Two identical members tie the aluminium side rails of a wheelchair base together, one in the middle and one at the nose.

Requirements:
- The rails' inner faces are 270 mm apart, flat and parallel. At the nose the rails are cut off at a slope, 30° from upright and longest at the bottom. The nose member lies level with their lower edge, its front face 2.8 mm behind their lowest tip.
- When a front wheel hits an edge it pushes up with about 1 kN, 100 mm outside its rail. The two members share the twist, so each end takes 50 N m of bending in the upright plane.
- The middle one has 39 mm of room fore and aft, between the controller and the battery.
- The lowered footplate rests on the nose one. The feet put 150 N on it 138 mm ahead of its hinge, and it bears on the member 48 mm ahead of the hinge, so the member takes about 430 N, spread over 230 mm of its length.
- Outdoor use, with splashes and road salt.
- 4,000 a year.

The rails are aluminium, so a length of 6061-T6 can be welded straight to them. A square box tube of 25 × 25 × 2.5 mm fits the 39 mm gap with about 7 mm to spare on each side.

It has about 1,430 mm³ of section modulus, which a 6 mm hole in the lower wall brings down to about 1,190. The 50 N m then gives 42 MPa at the hole. In the nose tube the footplate adds at most 17 N m there, which makes 67 N m and 56 MPa. Both suit welded aluminium.

The tube is sawn square to 270 mm, and both ends are welded all round. That would shut the air in, so the 6 mm hole vents it during welding. It faces down, so that it drains as well. There is nothing else on the piece, and one length serves both places.

At the nose the weld can go all round only if the rails reach as far forward as the tube. Sloping from their lower edge, they would leave the upper front corner of the tube's end bare, 12 mm along the top and 20 mm down the front, which is about a third of the weld. The rails' designer is therefore asked to end the lowest 25 mm of each rail square, flush with the tube's front face, and to begin the 30° slope at the top of that. This takes 2.8 mm off the rails' tips. They can't end farther forward, because the deck's front wall clears the top of the square part by only 0.7 mm. The tube itself needs no change for this.

The model, in FreeCAD:

```python
"""Cross tube."""

import FreeCAD as App
import Part
from FreeCAD import Vector

RAIL_IN = 135
TUBE_WALL = 2.5
TUBE_CORNER = 3.5
CROSS_TUBE = 25


def rounded_bar(width, corner):
    """A square bar along X, with its long edges rounded."""
    bar = Part.makeBox(2 * RAIL_IN, width, width, Vector(-RAIL_IN, -width / 2, -width / 2))
    return bar.makeFillet(corner, [e for e in bar.Edges if e.BoundBox.XLength > RAIL_IN])


outside = rounded_bar(CROSS_TUBE, TUBE_CORNER)
inside = rounded_bar(CROSS_TUBE - 2 * TUBE_WALL, TUBE_CORNER - TUBE_WALL)
vent = Part.makeCylinder(6 / 2, TUBE_WALL + 2, Vector(0, 0, -CROSS_TUBE / 2 - 1))  # it vents the weld

result = outside.cut(inside).cut(vent)
Part.show(result)
```
